- This piece hangs a spray nozzle below a drone's rotor and leads its hose down to it.
- Datum: its upper seat, on the vertical axis.
- Above: a holder with a 14.1 mm bore grips the first 14 mm below the datum.
- Below: the nozzle's shoulder is 113.5 mm under the datum. From it a 10.8 mm plug rises 10 mm, then a hose tail with a 9.6 mm ferrule, to 22.5 mm above the shoulder.
- Hose: 8 mm outside, bent no tighter than 24 mm radius. It comes from a clip 92 mm to one side, about level with the datum, and must end up straight over the tail.
- Load: the nozzle, under 0.1 kg, at 3 g.
- Needed: 1,600 a year, in constant chemical spray.

A plain tube does nearly all of this. At 14 mm outside and 11 mm inside it fits the holder's bore and the nozzle's plug with room for adhesive, and lets the 8 mm hose and its ferrule through. It is sawn to 113.5 mm.

The hose comes in at a slant, so a round hole would kink it. I rout a slot through one wall, 26 mm long and 8.6 mm wide, centred 68 mm below the top. Its lower end is 10 mm above the ferrule, where the hose can straighten. With its rounded edges, the slot takes about a quarter of the tube's circumference; with 3 N at the nozzle, what is left is ample.

The nozzle's plug shuts the tube's lower end. Without a drain, spray that enters the slot would stand up to 22.5 mm deep round the ferrule and the hose. A 3 mm hole through the slotted wall, centred 102 mm below the top, lets it out: its lower edge is level with the plug's top. The routing jig guides the drill. The adhesive goes on the plug and not in the bore, so that the hole stays open. What clings in the 0.7 mm gap round the ferrule is rinsed out with clean water through the slot.

The hose, with 0.3 mm of play on each side, rubs on the slot's edges as the drone shakes, and sharp ones would wear it through. I round them to 0.5 mm, inside and out, with a small abrasive point.

Phenolic laminate tube weighs about half as much as aluminium and has no coating to be scratched off at the slot's edge. No tooling is needed beyond a saw stop and a routing jig.

The model, in CadQuery:

```python
"""Stem. Z points up, and Z = 0 is 24 above the datum, which is the tube's top; the hose comes from -X."""

import cadquery as cq

POD_H = 21
FLANGE_T = 3
STEM_D, STEM_BORE, STEM_PORT, STEM_SLOT = 14, 11, -92, (26, 8.6)
SLOT_EDGE, DRAIN_BORE, DRAIN_Z = 0.5, 3, -126  # the drain's lower edge is level with the top of the nozzle's plug
VALVE_Z = -148  # the nozzle's own origin is on its valve's axis
COLLAR_Z = (8, 10.5)

STEM = (VALVE_Z + COLLAR_Z[1], -POD_H - FLANGE_T)

stem = (
    cq.Workplane("XY", origin=(0, 0, STEM[0]))
    .circle(STEM_D / 2)
    .circle(STEM_BORE / 2)
    .extrude(STEM[1] - STEM[0])
)

# the hose enters here
slot = cq.Workplane("YZ", origin=(0, 0, STEM_PORT)).slot2D(*STEM_SLOT, angle=90).extrude(-STEM_D)
stem = stem.cut(slot)

# The slot's edges, inside and out, are rounded for the hose
stem = (
    stem.edges()
    .filter(lambda e: e.Center().x < 0 and e.BoundingBox().zlen > 1)
    .fillet(SLOT_EDGE)
)

# the drain, through the slotted wall only
drain = cq.Workplane("YZ", origin=(0, 0, DRAIN_Z)).circle(DRAIN_BORE / 2).extrude(-STEM_D)
stem = stem.cut(drain)

result = stem
```
